- Joins a paddle rotor to its axle under water and mud, and lets it slip after a hard blow.
- All distances run along the axle from the middle of the chain case.
- Axle: 14.97 mm in diameter. A 2.5 mm cross pin, 24 long, sits at 61 and shears at 33 N m. A retaining ring starts at 68.2.
- Case: its side face is at 35.5, with a round recess 30.5 wide and 4 deep; the axle's seal, a triple-lip one for mud, lies behind the recess.
- Rotor: a 4 mm stainless plate with a 24.3 mm hole, welded on with its inner face at 50.
- Stalks and grit must be kept from the seal.
- Quantity: 120 a year.

I turn the hub in one piece from stainless 304, so that it welds to the rotor and needs no coating.

Its inner end is a collar 29.5 mm in diameter that dips 3.4 mm into the case's recess. Gaps of 0.5 mm round it and 0.6 mm at the floor make a narrow maze, which stalks can't easily enter on their way to the seal. Grit finer than the gaps still washes through, so the hub alone doesn't keep all grit away: the seal's three lips must hold back the rest. The collar ends at 50 in a shoulder that sets the rotor square for welding.

From there the hub is 24 mm thick, to suit the rotor's hole and the pin's length. It ends at 68, which leaves 0.2 mm to the retaining ring.

The bore is reamed to 15.05, 0.08 over the axle, so the hub turns freely once the pin has sheared. This must be done after the rotor is welded on, because the weld shrinks the hub and can use up that play. At 33 N m the pin presses on each 4.5 mm wall with 2,200 N, about 196 MPa, so the wall shouldn't be thinner.

The part in CadQuery (millimetres):

```python
"""Rotor hub."""

import cadquery as cq

TOOL_SHAFT = 15
DROP_THICK = 35.5
DROP_MOUTH = (30.5, 4)
ROTOR_X = 50
SHEAR_X, SHEAR_PIN = 61, 2.5  # the pin shears at 33 N m, in a blow: the driver stalls the rotors at 20

HUB_END = SHEAR_X + 7
MOUTH_FLOOR = DROP_THICK - DROP_MOUTH[1]
ROTOR_HUB = [(11.5, HUB_END), (12, HUB_END - 0.5), (12, ROTOR_X), (DROP_MOUTH[0] / 2 - 0.5, ROTOR_X), (DROP_MOUTH[0] / 2 - 0.5, MOUTH_FLOOR + 0.6)]
ROTOR_BORE = TOOL_SHAFT + 0.05

hub = (
    cq.Workplane("XZ")
    .polyline([(ROTOR_BORE / 2, HUB_END), *ROTOR_HUB, (ROTOR_BORE / 2, ROTOR_HUB[-1][1])])
    .close()
    .revolve(360, (0, 0, 0), (0, 1, 0))
)
hub = hub.cut(
    cq.Workplane("YZ", origin=(0, 0, SHEAR_X)).circle(SHEAR_PIN / 2).extrude(DROP_MOUTH[0], both=True)
)

result = hub
```
